Please design the middle one of three boards that make the deck of a folding work platform.

Take the centre of its top face as datum. Each end goes 20 mm into a channel that is 40.4 mm high inside; the two channel webs stand 961 mm apart. The upper lip rests on the board's top. Both lips have 5 mm fixing holes, 471 mm from mid-length and 66.5 mm each side of the centreline. The boards lie at 151 mm pitch with a 3 mm gap, and are tied to each other only by the channels.

One person, 1,470 N, may stand anywhere on this board alone, even on a 60 mm heel. Sag should stay within a few millimetres. Expect wet plaster, grit and boots. We need 20,000 a year, and the outer boards should be able to use the same tooling.

One board must carry the whole person, so depth matters most, and I use the 40 mm that the channel allows. An extrusion in 6061-T6 puts metal where it works and gives all three boards one die. It is sawn to 960 mm and drilled.

The moment is 1,470 × 942 / 4 = 346 Nm. With a section modulus of about 4,700 mm³ the stress is 73 MPa, and the sag about 3 mm, with the load on the centreline.

A 60 mm heel at the edge stands 74 − 30 = 44 mm off the centreline, and twists the open section with 1,470 × 44 = 64.7 Nm. The channels keep the ends from turning, so the section resists by warping, with a constant of about 4.1 × 10⁸ mm⁶. That adds about 88 MPa at the tip of the bottom flange and about 2 mm of sag under the heel. The worst is then about 160 MPa, against a yield of 240 MPa, and about 5 mm.

The skin is 1.6 mm. Two inner webs, 48 mm apart, join the side walls in holding it up. The widest clear span is about 48 mm, so a 60 mm heel always overlaps a web or a side wall. Flanges along the bottom edges balance the skin in bending and take the lower fixings.

Ribs 0.7 mm high give grip. A flat land, 12 mm wide, runs along each edge, level with the rib tops, so the channel lip lies flat and the upper holes go through full thickness. The underside is open, so no water is trapped.

CAD program (FreeCAD, mm):

```python
"""Middle plank."""

import math

import FreeCAD as App
import Part
from FreeCAD import Vector

PLANK_L, PLANK_W, PLANK_H, SEAM = 960, 148, 40, 3
PLANK_PITCH = PLANK_W + SEAM
PLANK_T, FLANGE_W, WEB_T, WEB_Y, TEE_W = 1.6, 15, 1.5, 24, 8  # wall, bottom flanges, and the two inner webs with their feet
RIB_H, RIB_W, RIB_PITCH, RIBS, BAND_PITCH, BANDS, LAND_W = 0.7, 2, 3.5, 4, 27, 5, 12
RAIL_T = 2.5
RAIL_LOW_T = 2
RAIL_PLAY = 0.4
RAIL_RIVET_X, RAIL_RIVET_Y = 471, 9  # from the middle of the deck, and to each side of a seam
RIVET_HOLE = 5


def rounded(corners):
    points = [Vector(-PLANK_L / 2, y, z) for y, z, r in corners]
    profile = Part.Face(Part.makePolygon(points + points[:1]))
    body = profile.extrude(Vector(PLANK_L, 0, 0))
    for radius in (1.5, 1, 0.5):
        spots = {(0, round(y, 3), round(z, 3)) for y, z, r in corners if r == radius}
        edges = [e for e in body.Edges if tuple(round(c, 3) for c in e.CenterOfMass) in spots]
        body = body.makeFillet(radius, edges)
    return body


def plank_body():
    """Five bands of ribs between two lands, on four webs that stand closer than a heel is wide."""
    side, top, bottom = PLANK_W / 2, -RIB_H - PLANK_T, -PLANK_H
    half_web = [(WEB_T / 2, top, 1.5), (WEB_T / 2, bottom + PLANK_T, 1), (TEE_W / 2, bottom + PLANK_T, 0.5), (TEE_W / 2, bottom, 0.5)]
    half = [
        (side - LAND_W - RIB_H, -RIB_H, 0), (side - LAND_W, 0, 0), (side, 0, 1.5), (side, bottom, 1.5), (side - FLANGE_W, bottom, 0.5),
        (side - FLANGE_W, bottom + PLANK_T, 0.5), (side - PLANK_T, bottom + PLANK_T, 1), (side - PLANK_T, top, 1),
        *((WEB_Y + y, z, r) for y, z, r in half_web), *((WEB_Y - y, z, r) for y, z, r in reversed(half_web))]

    rib_places = [
        (band - (BANDS - 1) / 2) * BAND_PITCH + (rib - (RIBS - 1) / 2) * RIB_PITCH
        for band in range(BANDS) for rib in range(RIBS)]
    foot = RIB_W / 2
    crest = foot - RIB_H / math.tan(math.radians(60))
    ribs = [
        (place + y, z, 0) for place in rib_places
        for y, z in ((-foot, -RIB_H), (-crest, 0), (crest, 0), (foot, -RIB_H))]
    return rounded(half + [(-y, z, r) for y, z, r in reversed(half)] + ribs)


def rivet_holes(z, depth):
    y = PLANK_PITCH / 2 - RAIL_RIVET_Y
    return [
        Part.makeCylinder(RIVET_HOLE / 2, depth, Vector(sx * RAIL_RIVET_X, sy * y, z))
        for sx in (-1, 1) for sy in (-1, 1)]


plank = plank_body().cut(
    rivet_holes(RAIL_T - 7, 7)
    + rivet_holes(-PLANK_H - RAIL_PLAY - RAIL_LOW_T, 7)
)

result = plank
Part.show(result)
```
